- One part for three jobs on a folding toilet ladder: seat hinge, step hinge and step stop. Six per product, 600,000 a year.
- Datum: the side frame's inner face. The frame has an 18.2 mm bore, drafted 0.5° a side, with its floor 22.5 mm deep. A key 3.8 mm wide and 3.5 mm high crosses the floor.
- From outside comes a 12 mm screw, pitch 3 mm, groove 1.3 mm deep. Its head seats 25.5 mm from the datum and its tip reaches 1 mm past it.
- Seat and step turn on the part through 18.5 mm holes; their inner faces lie just under 8 mm inboard.
- Load: 1,000 N across it as a stop, 6 mm inboard.
- Parents remove it with a coin; wet; holes under 5 or over 12 mm.
- Moulding shop without unscrewing cores.

The awkward feature is an internal thread without an unscrewing core. I give the nut just under one turn. Two plain pins, one from each end, meet along the thread and form it between them, then pull straight out. The coarse 3 mm pitch makes that single turn thick enough; I estimate that it shears at about 2 kN, to be tested.

The sleeve is 18 mm across and 30.5 mm long, so its end sits on the bore's floor while the flange stays 8 mm inboard. Tightening clamps the sleeve to the frame and leaves seat and step free to turn. A notch in the end fits over the key and keeps the sleeve from turning.

As a stop it bends by 1,000 N × 6 mm, which on a ring of about 17.9 by 12.5 mm is 14 MPa. Acetal carries that easily, and it slides well and doesn't rust.

The 23 mm flange has a 2.4 mm coin slot in line with the notch, which shows how to turn it home. With the screw in, the open end of the bore is over 12 mm wide and traps no finger.

CAD program (CadQuery, mm):

```python
"""Sleeve nut. z = 0 is the flange's underside and z points inboard; the frame's inner face is at z = -8."""

import math
import cadquery as cq

PIN_DRAFT = 0.5  # on ribs, bosses and bores
PLAY = 0.2  # between moulded faces that locate each other
BORE_D = 18.2
SINK_FLOOR = 3
KEY_W, KEY_H, KEY_TAPER = 3.8, 3.5, 10  # on the floor of each bore, keeps the sleeve nut from turning
THREAD_D, THREAD_PITCH, THREAD_DEEP, THREAD_FLANK, THREAD_FLAT = 12, 3, 1.3, 30, 0.7
HEAD_T = 3.2
SLEEVE_D, SLEEVE_L, FLANGE_D = 18, 30.5, 23
NUT_BORE, NUT_TURN = THREAD_D + 2 * PLAY, 0.92
NUT_THREAD = 7 * THREAD_PITCH - SINK_FLOOR - SLEEVE_L  # seven pitches from the screw's head
SLOT_W, SLOT_DEEP = 2.4, 2  # in screw and nut, takes a coin or a flat key


def slope(degrees):
    return math.tan(math.radians(degrees))


def key(play=0):
    """The tapered key across a bore, which rises from z = 0; with a play, the notch that takes it."""
    wide, height = KEY_W / 2 + play, KEY_H + play
    narrow = wide - height * slope(KEY_TAPER)
    return (
        cq.Workplane("YZ")
        .polyline([(-wide, 0), (wide, 0), (narrow, height), (-narrow, height)])
        .close()
        .extrude(BORE_D, both=True)
    )


def thread_turn(share=1, play=0):
    """The screw's groove over a share of one turn, less a play; it rises from z = 0 on the x axis."""
    root, out, flat = THREAD_D / 2 - THREAD_DEEP + play, THREAD_D / 2 + 0.5, (THREAD_FLAT - play / 2) / 2
    wide = flat + (out - root) * slope(THREAD_FLANK)
    helix = cq.Wire.makeHelix(THREAD_PITCH, share * THREAD_PITCH, root)
    return (
        cq.Workplane("XZ")
        .polyline([(root, -flat), (out, -wide), (out, wide), (root, flat)])
        .close()
        .sweep(cq.Workplane(obj=helix), isFrenet=True)
    )


# flange and sleeve, with a bore that widens from its waist to both ends
waist = NUT_THREAD - THREAD_PITCH / 2
nut = (
    cq.Workplane("XZ")
    .polyline([
        (NUT_BORE / 2, waist),
        (NUT_BORE / 2 + (waist + SLEEVE_L) * slope(PIN_DRAFT), -SLEEVE_L),
        (SLEEVE_D / 2 - SLEEVE_L * slope(PIN_DRAFT), -SLEEVE_L),
        (SLEEVE_D / 2, 0),
        (FLANGE_D / 2, 0),
        (FLANGE_D / 2 - HEAD_T * slope(3), HEAD_T),
        (NUT_BORE / 2 + (HEAD_T - waist) * slope(PIN_DRAFT), HEAD_T),
    ])
    .close()
    .revolve(360, (0, 0), (0, 1))
    .faces(">Z")
    .edges(cq.selectors.RadiusNthSelector(-1))
    .fillet(1.5)
)

thread = (
    thread_turn(NUT_TURN, PLAY)
    .rotate((0, 0, 0), (0, 1, 0), 180)
    .translate((0, 0, NUT_THREAD + 0.15))  # its loaded flank lies on the screw's
)
nut = nut.union(thread).cut(key(PLAY).translate((0, 0, -SLEEVE_L)))

slot_floor, slot_top = SLOT_W / 2, SLOT_W / 2 + HEAD_T * slope(PIN_DRAFT)
slot = (
    cq.Workplane("YZ", origin=(0, 0, HEAD_T - SLOT_DEEP))
    .polyline([(-slot_floor, 0), (slot_floor, 0), (slot_top, HEAD_T), (-slot_top, HEAD_T)])
    .close()
    .extrude(FLANGE_D, both=True)
)
nut = nut.cut(slot)  # in line with the notch

result = nut
```
